Two half-round sheet covers, 2 mm thick, 390 mm in outside diameter and 440 mm high, meet at two upright seams round the base of a robot arm. At each seam this part, fixed to the front half, must hold the rear half's edge by three M5 screws put in from outside, 48, 214 and 380 mm above the covers' lower edge and 2.5° behind the seam. The rear half is removed for service, nobody can reach a nut behind the sheet, and 600 are needed a year.

With no access from behind, the threads have to be in the part itself. Two-millimetre sheet would give an M5 screw only two and a half turns, so I use 6 mm S235, which gives seven and a half and stands repeated service.

The strap is cut by laser and pressed in a press brake, between curved tools, to an outer radius of 193 mm, the inside of the covers, so it lies against both edges. Plate rolls won't do, since the curve runs across the strap's narrow width, which can't bridge them. It spans 12°, about 40 mm, centred on the seam: half for the welds to the front cover, half for the screws and for backing the joint. At 380 mm high it reaches 24 mm beyond the top and bottom screws and stops short of the covers' ends. The threads go right through, square to the curved face.

The model, in CadQuery:

```python
"""Drum strap.

The origin is on the covers' axis, level with the middle screw, 214 above the covers' lower edge; the seam lies toward +y, the rear half toward +x.
DRUM_SCREW_MID is measured from the floor, 36 below that edge.
"""

import math
import cadquery as cq

DRUM_D = 390
SHEET = 2
DRUM_SCREW_ANGLE, DRUM_SCREW_MID, DRUM_SCREW_PITCH = 87.5, 250, 166
STRAP_T = 6
STRAP_H = 380
STRAP_ANGLE = 12


def polar(r, angle):
    return r * math.cos(math.radians(angle)), r * math.sin(math.radians(angle))


def sector(r0, r1, a0, a1, z0, z1):
    middle = (a0 + a1) / 2
    return (
        cq.Workplane("XY", origin=(0, 0, z0))
        .moveTo(*polar(r0, a0))
        .lineTo(*polar(r1, a0))
        .threePointArc(polar(r1, middle), polar(r1, a1))
        .lineTo(*polar(r0, a1))
        .threePointArc(polar(r0, middle), polar(r0, a0))
        .close()
        .extrude(z1 - z0)
    )


DRUM_SCREW_Z = [DRUM_SCREW_MID + k * DRUM_SCREW_PITCH for k in (-1, 0, 1)]
STRAP_R = DRUM_D / 2 - SHEET

screw_plane = cq.Plane(
    origin=(*polar(STRAP_R, DRUM_SCREW_ANGLE), 0),
    xDir=(0, 0, 1),
    normal=(*polar(1, DRUM_SCREW_ANGLE), 0),
)
strap_holes = (
    cq.Workplane(screw_plane)
    .pushPoints([(z - DRUM_SCREW_MID, 0) for z in DRUM_SCREW_Z])
    .circle(5 / 2)
    .extrude(-(STRAP_T + 1))
)

strap = sector(STRAP_R - STRAP_T, STRAP_R, 90 - STRAP_ANGLE / 2, 90 + STRAP_ANGLE / 2, -STRAP_H / 2, STRAP_H / 2)

result = strap.cut(strap_holes)
```
